Supply cables come down to the top of a turning welding machine. This bar holds them out to one side, so that they hang clear. It stands still.

It plugs into a steel socket on the lifting lug: bore 19.5, 40 long, leaning 70° from the vertical. Count from the socket's lower end. An M10 screw clamps the bar at 11, and the bar may stick out below. A small hook of 9.5 mm round bar will be welded to its side at 176.

The cables are one of 25 mm and two cords of 8 mm. They must go in sideways, since their ends are already fitted, and be held at least 200 out from the socket's mouth, measured level. Allow 150 N for their weight and a tug. The operator turns the bar to suit the crane. Forty a year, in a workshop.

A single length of 19 mm round bar in S235 does the whole job: it fills the socket, bends cold or warm, and takes the weld of the hook. It is zinc plated after welding.

The straight part is 305 long and passes 28 below the socket. Two 90° bends of 30 radius then turn the bar over into an open eye of 37.5 radius. The eye is 56 clear inside, and its mouth is about 30, so the 25 mm cable slips in sideways but doesn't fall out easily.

The eye's middle is about 250 out from the socket's mouth, measured level. With 150 N that is 37 N m on a section modulus of 673 mm³, or 56 MPa.

The tight bends stretch the outer skin by 9.5 / 30 = 32%, so a first piece must show whether they need heat.

CAD program (FreeCAD, mm):

```python
"""Cable bar. z = 0 is the bar's lower end, 28 below the socket's lower end."""

import FreeCAD as App
import Part
from FreeCAD import Vector

CABLE_BAR_D = 19
CABLE_BAR_MOVES = [("FEED", 305), ("BEND", 90, 30), ("FEED", 4), ("TURN", 26), ("BEND", 90, 30), ("FEED", 2), ("TURN", 90),
                   ("BEND", 114, 37.5), ("FEED", 1), ("BEND", 113, 37.5), ("FEED", 26)]
moves = CABLE_BAR_MOVES


def bend(angle, radius):
    return App.Placement(Vector(0, 0, 0), App.Rotation(Vector(0, 1, 0), angle), Vector(radius, 0, 0))


here, path = App.Placement(), []
for word, size, *radius in moves:
    if word == "BEND":
        half, step = bend(size / 2, radius[0]), bend(size, radius[0])
        path.append(Part.Arc(here.Base, (here * half).Base, (here * step).Base).toShape())
    elif word == "FEED":
        step = App.Placement(Vector(0, 0, size), App.Rotation())
        path.append(Part.LineSegment(here.Base, (here * step).Base).toShape())
    else:
        step = App.Placement(Vector(0, 0, 0), App.Rotation(Vector(0, 0, 1), size))
    here = here * step

profile = Part.Wire(Part.makeCircle(CABLE_BAR_D / 2))
result = Part.Wire(path).makePipeShell([profile], True, False)
Part.show(result)
```
